When a robot's shoulder or elbow overruns its range, an iron lug and an iron block meet. This part sits in front of the block and takes the first of the blow. Each robot has four, which makes 6,000 a year.

- Seat: a shelf with one M8 thread, the datum. It is milled flat in a 50 mm circle round the thread, 2 mm below the cast face, and heights count from this flat. A bought steel sleeve, 8.2 mm inside, 10 mm outside and 8 mm long, takes the pull of the M8 x 20 screw in place of the rubber.
- The block's face is 26 mm from the screw and stands 48 mm above the shelf.
- The lug comes from the other side. At the shoulder it meets only what stands more than 26 mm above the shelf, at the elbow more than 16 mm. It is at least 43 mm wide across the blow.
- The drive's peak can press with 17.5 kNm / 0.236 m = 74 kN.
- Gear oil and grease may drip on it.

No rubber block of this size carries 74 kN: over the 40 x 22 mm that the shoulder's lug covers, that is 84 MPa. So I treat it as a cushion for the first touch. Under more it is crushed against the iron block, which carries the load, and the damper is changed. How hard a blow it survives is to be tested.

It is 48 mm long in the direction of the blow, which leaves 2 mm to the block, 40 mm across, and 48 mm high like the block. Its corners have an 18 mm radius, which keeps them within 24.3 mm of the screw, inside the milled circle.

One screw holds it. It must not be tightened fully: the sleeve's ring has only 26 mm², and even a class 8.8 screw would then pull about 17 kN and press it with 660 MPa. 8 Nm gives about 5 kN and 195 MPa, and thread lock keeps the screw from working loose. The hole is 10 mm for the sleeve, then widens to 15 mm for the screw's head, which is 13 mm wide. The screw is one with a low head, DIN 7984 M8 x 20: its head is 5 mm high and ends 13 mm up. That is 13 mm below the shoulder lug's path, and 3 mm below the elbow lug's lower edge. The elbow lug stays as cast and may sit lower, so it needs this gap: an ISO 4762 head, 8 mm high, would end 16 mm up, level with the lug's edge, and the lug could strike it once the rubber is crushed. NBR stands the oil. At 6,000 a year a press mould pays, and the sides and hole taper by 1.2 mm over the height so that the piece comes out.

CAD program (FreeCAD, mm):

```python
"""Damper."""

import math
import FreeCAD as App
import Part
from FreeCAD import Vector

CENTRE = (0, 0)
HEAD = {3: (5.5, 2.5), 4: (7, 3), 6: (10, 5), 8: (13, 6), 10: (16, 8), 12: (18, 10), 16: (24, 14)}  # ISO 4762: head, key


def polar(radius, angle, about=CENTRE):
    return about[0] + radius * math.cos(math.radians(angle)), about[1] + radius * math.sin(math.radians(angle))


DAMPER = (48, 40, 48)  # along the blow, across it, high
DAMPER_SLEEVE = {8: (8.2, 10, 8), 6: (6.2, 8, 8)}  # a steel sleeve: bore, od, width


def panel(size, r, at=CENTRE):
    """The corner circles of a rounded rectangle (u, v, radius), anticlockwise from the lower left."""
    u, v = size[0] / 2 - r, size[1] / 2 - r
    return [(at[0] + i * u, at[1] + j * v, r) for i, j in ((-1, -1), (1, -1), (1, 1), (-1, 1))]


def outline(height, circles, inset=0):
    """The wire that a belt round these circles (u, v, radius) makes, moved in by inset."""
    arcs = []
    for (u, v, r), start in zip(circles, (180, 270, 0, 90)):
        arcs.append([Vector(*polar(r - inset, start + turn, (u, v)), height) for turn in (0, 45, 90)])
    edges = []
    for a, b in zip(arcs, arcs[1:] + arcs[:1]):
        edges += [Part.Arc(*a).toShape(), Part.LineSegment(a[2], b[0]).toShape()]
    return Part.Wire(edges)


def edges_at(part, height):
    return [e for e in part.Edges if abs(e.BoundBox.ZMin - height) < 1e-4 and abs(e.BoundBox.ZMax - height) < 1e-4]


circles = panel(DAMPER[:2], 18)
high = DAMPER[2]
screw = 8  # DIN 7984: its low head is as wide as that of ISO 4762

damper = Part.makeLoft([outline(0, circles), outline(high, circles, high / 40)], True, True)
damper = damper.makeFillet(2, edges_at(damper, high))

head, shank, sole = HEAD[screw][0] / 2 + 1, DAMPER_SLEEVE[screw][1] / 2, DAMPER_SLEEVE[screw][2]
damper = damper.cut(Part.makeCone(shank, shank + 0.2, sole))
damper = damper.cut(Part.makeCone(head, head + high / 40, high - sole, Vector(*CENTRE, sole)))

result = damper
Part.show(result)
```
